A rod through a reel crank's centre changes gear: pushed in for low, sprung out for high. Datum: the crank arm's outer face, plus outward, rod in low.

- Bores: cover 7.5 mm (0 to +3); crank screw 7.2 mm (down to -13.6); shaft 9.2 mm to -23.8, 7.2 mm to -33.2, then 5.3 mm.
- Latch: 2 mm plate on the datum. Its edge springs in to 2.5 mm from the axis and draws back to 4 mm.
- Return spring: 5.6 mm inside, from -33.2 to -23.2, pushing 8 N.
- Key: 2.5 mm thick, 3.2 mm hole, underside at -55.7. It rises 5.5 mm into high.
- Key spring: 3.8 mm inside, from the key's top to -41.2.

The rod travels 7 mm out and 0.6 mm past low, with stops at both ends. It must clear the latch before lifting the key, which may be jammed under load. Spray reaches the outer end. 1,500 a year.

Everything sits on one axis, so this is a turned part with a step for each neighbour, in 316 stainless because its end is out in the spray.

From outside: a low domed head, a neck and a 7 mm body that slides in the screw's bore. The neck, 5 mm across and 2.8 mm long, takes the latch. The latch then overlaps the body's shoulder by 1 mm, and the spare 0.8 mm of neck allows the 0.6 mm of overtravel.

A collar, 8.8 mm across and 2.6 mm long, is the stop both ways: against the screw's end after 7 mm out, and on the step in the shaft after 0.6 mm in. The return spring pushes under it, round a 5 mm shank whose end bears on the key spring.

A 3 mm tail passes through the key to a groove for a 1.9 mm clip. The clip's top lies 1.5 mm below the key, so the rod rises that far and leaves the latch before it has to pull the key.

CAD program (CadQuery, mm):

```python
"""Shift rod.

Z = 0 is the underside of the collar, 23.2 mm inward of the crank arm's outer face; +Z points outward.
GEAR_FLOOR, the _AT heights, KEY_CLIP_TOP and ARM_FACE count from a level 68 mm inward of that face.
"""

import math

import cadquery as cq

PLAY = 0.05
END_PLAY = 0.1
GEAR_FLOOR = 25.5
HUB_AT = 45
HUB_L = 18
ARM_T = 5
HIGH_GEAR_L = 8
LOW_GEAR_W = 8.6
POCKET = 4
KEY_T = 2.5
KEY_STROKE = 5.5
SHIFT = 7
BUSH_FLANGE = (22, 1)
ROD_D = 7
ROD_COLLAR = (8.8, 2.6)
ROD_SHANK = (5, 18)
ROD_TAIL = (3, 12)
ROD_NECK = (5, 2.8)
ROD_HEAD_L = 0.6
ROD_DOME = 0.6
KEY_CLIP = (1.9, 4.5, 0.5)
HIGH_GEAR_AT = GEAR_FLOOR - BUSH_FLANGE[1] - END_PLAY - HIGH_GEAR_L
LOW_GEAR_AT = HIGH_GEAR_AT - END_PLAY - LOW_GEAR_W
KEY_AT = LOW_GEAR_AT + LOW_GEAR_W - POCKET
KEY_CLIP_TOP = KEY_AT + KEY_STROKE - SHIFT  # the rod goes on past the key, so that it leaves the latch while the key is still pinched
ROD_AT = KEY_AT + KEY_T + ROD_TAIL[1] + ROD_SHANK[1]
ARM_AT = HUB_AT + HUB_L
ARM_FACE = ARM_AT + ARM_T

clip, latch = KEY_CLIP_TOP - ROD_AT, ARM_FACE - ROD_AT
top = latch + ROD_NECK[1] + ROD_HEAD_L
groove = clip - KEY_CLIP[2] - PLAY

# the dome is a spherical cap, level at its apex
half_angle = math.atan(ROD_DOME / (ROD_D / 2))
dome_r = ROD_D / 2 / math.sin(2 * half_angle)
dome_mid = (
    dome_r * math.sin(half_angle),
    top + ROD_DOME - dome_r * (1 - math.cos(half_angle)),
)

result = (
    cq.Workplane("XZ")
    .moveTo(0, clip - 2)
    .lineTo(ROD_TAIL[0] / 2, clip - 2)
    .lineTo(ROD_TAIL[0] / 2, groove)
    .lineTo(KEY_CLIP[0] / 2, groove)  # groove for a DIN 6799 1.9 clip
    .lineTo(KEY_CLIP[0] / 2, clip)
    .lineTo(ROD_TAIL[0] / 2, clip)
    .lineTo(ROD_TAIL[0] / 2, -ROD_SHANK[1])
    .lineTo(ROD_SHANK[0] / 2, -ROD_SHANK[1])
    .lineTo(ROD_SHANK[0] / 2, 0)
    .lineTo(ROD_COLLAR[0] / 2, 0)
    .lineTo(ROD_COLLAR[0] / 2, ROD_COLLAR[1])
    .lineTo(ROD_D / 2, ROD_COLLAR[1])
    .lineTo(ROD_D / 2, latch)
    .lineTo(ROD_NECK[0] / 2, latch)
    .lineTo(ROD_NECK[0] / 2, top - ROD_HEAD_L)
    .lineTo(ROD_D / 2, top - ROD_HEAD_L)
    .lineTo(ROD_D / 2, top)
    .threePointArc(dome_mid, (0, top + ROD_DOME))
    .close()
    .revolve(360, (0, 0, 0), (0, 1, 0))
)
```
